Rain and dust must stay out of a cabinet at its rear service door. The seal sits between the door and the skin round the opening.

- Opening in the skin: 850 x 1,290 mm, corners of radius 20 mm.
- Door: flat, 900 x 1,340 mm, centred on the opening. On its inner face six hinge nuts stand 2 mm proud and reach 15.4 mm in from the hinge edge.
- Shut, the door's inner face is 3 mm from the skin. Stepped hinges and two quarter-turn locks fix that gap, give or take the flatness of thin sheet.
- The door is shut by hand, so the seal may not push back hard.
- It stays on the skin when the door opens, and doesn't narrow the opening.
- -10 to 40 degrees C, wet.

One is needed for each cabinet, 100 a year, with no money for a cutting die.

A 3 mm gap between two thin sheets is never quite even, so the seal has to be soft and start thicker than the gap. Foam 4.5 mm thick is squeezed by a third at 3 mm and still touches where the sheet stands off a little.

It is one closed frame, 866 x 1,306 mm outside, so there are no butt joints at the corners to leak. Its inner edge follows the opening exactly, radius 20 mm included, and its outer corners have 28 mm, which keeps the strip 8 mm wide all round.

The narrow strip keeps the closing force down: only about 345 cm² of foam is squeezed. That isn't enough by itself: common closed-cell rubber foam pushes back with some 35 kPa, which makes 1,200 N, too much for a hand. The foam must be a soft closed-cell EPDM that takes no more than 10 kPa to squeeze by a third. That makes 345 N at most, and a hand at the door's free edge feels half of it. The strip also stays 17 mm inside the door's edge, which clears the hinge nuts by 1.6 mm. The laser cuts it from sheet without a die, and it is glued to the skin.

CAD program (build123d, mm):

```python
"""Door seal."""

from build123d import *

HINGE_STEP = 6
LEAF_T = 3
DOOR_W = 900
DOOR_H = 1340
DOOR_LAP = 25
FOAM_SQUEEZE = 1 / 3
ADD, CUT = Mode.ADD, Mode.SUBTRACT
CENTRE = [(0, 0)]


def level(z=0):
    """Sketch plane (x, y) at a height; depths run up."""
    return Plane.XY.offset(z)


def slab(plane, width, height, radius, depth, spots=CENTRE, mode=ADD, draft=0):
    with BuildSketch(plane) as outline:
        with Locations(*spots):
            RectangleRounded(width, height, radius)
    extrude(outline.sketch, depth, dir=plane.z_dir, taper=draft, mode=mode)


def window(plane, width, height, radius, depth, spots=CENTRE):
    slab(plane, width, height, radius, depth, spots, CUT)


free = (HINGE_STEP - LEAF_T) / (1 - FOAM_SQUEEZE)
with BuildPart() as part:
    slab(level(), DOOR_W - 34, DOOR_H - 34, 28, free)
    window(level(), DOOR_W - 2 * DOOR_LAP, DOOR_H - 2 * DOOR_LAP, 20, free)

result = part.part
```
